Design the sheet for the stator iron of a servo motor with twelve teeth and eight rotor poles. Sizes are from the motor axis.

- Finished iron: 28 mm bore, 28 mm long, 55.06 to 55.09 mm outside, as it is gripped by a housing.
- Field at the bore: about 0.9 T on average under a tooth, at up to 400 Hz.
- Every tooth gets 80 turns of 0.45 mm wire, up to seven layers of 0.46 mm deep, on 0.25 mm of insulation. It is wound by machine, which needs free access from the side.
- Gaps between teeth at the bore: 1.3 mm at most, for low cogging.
- An end insulator locates with a 1.38 mm peg, 24.2 mm from the axis on the tooth's centreline.
- The iron must hold together while it is handled before housing.
- 50,000 motors a year.

Free access for the winder and gaps under 1.3 mm rule out a closed ring, so the sheet is one tooth with its twelfth of the yoke. Fifty-six sheets of 0.5 mm make 28 mm, and twelve such packs the ring: 33.6 million sheets a year, which only a progressive die can stamp.

The tooth is 4.2 mm wide. It gathers the field of a 7.3 mm pitch, so it runs at 0.9 × 7.3 / 4.2 = 1.6 T, near the knee of the steel, M400-50A. The shoe is 6.2 mm wide and leaves openings of 1.1 mm. The yoke begins at 23.6 mm, which gives the coil its seven layers beside the root.

One flank has a round rib and the other a matching groove. The rib's centre lies 0.45 mm beyond the joint, so its neck is narrower than its head and the segments cannot pull apart. They slide together along the axis. The ribs don't hold sheet to sheet: for that the strip is coated with bonding varnish, which bakes each stack into one pack. A 1.5 mm hole takes the peg, and a small keyway in the back locates the segment in fixtures.

The part in build123d (millimetres):

```python
"""Stator lamination."""

import math
from build123d import *

STATOR_SEAT = 55
SLOTS = 12
SHEET_T = 0.5
STATOR_D, BORE_D = STATOR_SEAT + 0.08, 28  # outside +0.01 / -0.02, gauged on each closed ring in a clamp; one carbide die cuts all segments, and is ground to suit at its try-out
TOOTH_W, YOKE_AT, ROOT_R = 4.2, 23.6, 0.5
SHOE_W, SHOE_TIP, SHOE_ROOT = 6.2, 14.5, 15
RIB_AT, RIB_R, RIB_OUT = 26, 0.8, 0.45  # the rib's middle lies beyond the joint, so that it locks in the next segment's groove
KEYWAY_R = 0.7  # in the back of each segment, for the keys of the winding chuck and of the shrinking fixture
PEG_AT = 24.2
PEG_D = 1.5


def polar(r, angle):
    return r * math.cos(math.radians(angle)), r * math.sin(math.radians(angle))


def turned(point, angle):
    return polar(math.hypot(*point), math.degrees(math.atan2(point[1], point[0])) + angle)


def tan(angle):
    return math.tan(math.radians(angle))


def segment_corners():
    """The stator segment's corners, with its tooth pointing to -y: shoe tip, shoe, tooth, root, yoke."""
    shoe, tooth = SHOE_W / 2, TOOTH_W / 2
    return [(shoe, math.sqrt((BORE_D / 2) ** 2 - shoe**2)), (shoe, SHOE_TIP), (tooth, SHOE_ROOT), (tooth, YOKE_AT), (YOKE_AT * tan(180 / SLOTS), YOKE_AT), polar(STATOR_D / 2, 90 - 180 / SLOTS)]


def segment_outline():
    right = segment_corners()
    left = [(-x, y) for x, y in right]
    with BuildSketch() as outline:
        with BuildLine():
            Polyline(*right)
            ThreePointArc(right[-1], (0, STATOR_D / 2), left[-1])
            Polyline(*left)
            ThreePointArc(left[0], (0, BORE_D / 2), right[0])
        make_face()
        fillet([v for v in outline.vertices() if abs(abs(v.X) - TOOTH_W / 2) < 0.01], ROOT_R)
    return outline.sketch


rib, groove = [turned((RIB_AT, RIB_OUT), 90 + s * 180 / SLOTS) for s in (1, -1)]
with BuildPart() as lamination:
    with BuildSketch():
        add(segment_outline())
        with Locations(rib):
            Circle(RIB_R - 0.01)
        with Locations(groove):
            Circle(RIB_R, mode=Mode.SUBTRACT)
        with Locations((0, STATOR_D / 2)):
            Circle(KEYWAY_R, mode=Mode.SUBTRACT)
        with Locations((0, PEG_AT)):
            Circle(PEG_D / 2, mode=Mode.SUBTRACT)
    extrude(amount=SHEET_T)

result = lamination.part
```
